The rear of a vacuum oven has to be shut, yet open quickly for service of sensor, tubes and heater leads. Seen with x to the oven's right and z up from the bench, zero at the left wall of the hot cabinet:

- Cabinet opening: x 0 to 372, z 37 to 403. Outer bends, 2.4 mm radius, end at x 394, z 15 and z 425.
- A control column adjoins from x 0 to -124. Gas tubes enter it through a slot, x -96 to 0, z 298 to 384, which must be covered too.
- The mains inlet occupies x -87 to -37, z 57 to 93, and stays free.
- A vacuum port passes through at x 257, z 300: tube 28 mm, with a fixed 40 mm flange on its end. It gets hot.
- M4 threads at (40, 27), (340, 27), (40, 413), (340, 413), (382, 220), (-12, 150), (-110, 288), (-110, 413).
- No load but handling. 400 a year.

A flat sheet does this job: 1.2 mm 304, laser cut, with no bends. The flanges behind it give the stiffness.

The outline is stepped. Above z 276 it reaches left to x -121.6 and covers the gas slot with 22 mm to spare below. Lower down it stops at x -22, which leaves 15 mm to the mains inlet. The other edges stay 2.4 mm inside the cabinet's outline, so the sheet lies on flat metal and not on the bends.

The port's flange can't be taken off, so the hole is 44 mm and passes over it with 2 mm all round. That also leaves 8 mm of air round the hot tube.

Eight 5 mm holes give the M4 screws 1 mm of play. The outer corners are rounded to 3 mm for the hands that remove it.

The model, in CadQuery:

```python
"""Back panel, drawn flat: x is the brief's x, y is the brief's z, and +Z points to the oven's front."""

import cadquery as cq

T = 1.2
BEND = 2 * T
CLEAR = 5
WIDTH = 394
HEIGHT = 410
FOOT = 15
TOP = FOOT + HEIGHT
MIDDLE = FOOT + HEIGHT / 2
LAP = 22
EDGE = 12
CX = WIDTH / 2
PORT = (CX + 60, 300)
KF_D = 40
COLUMN = 124
GAS_NOTCH = (298, 384)
BACK_SCREWS = [(40, FOOT + EDGE), (340, FOOT + EDGE), (40, TOP - EDGE), (340, TOP - EDGE), (WIDTH - EDGE, MIDDLE),
               (-EDGE, 150), (-110, 288), (-110, TOP - EDGE)]  # five in the cabinet, three in the column

left, right, low, high, step = BEND - COLUMN, WIDTH - BEND, FOOT + BEND, TOP - BEND, GAS_NOTCH[0] - LAP
back = (
    cq.Workplane("XY")
    .polyline([(-LAP, low), (right, low), (right, high), (left, high), (left, step), (-LAP, step)])
    .close()
    .extrude(T)
    .edges("|Z")
    .fillet(3)
    .faces(">Z")
    .workplane(origin=(0, 0, T))
    .pushPoints([PORT])
    .hole(KF_D + 4)
    .pushPoints(BACK_SCREWS)
    .hole(CLEAR)
)

result = back
```
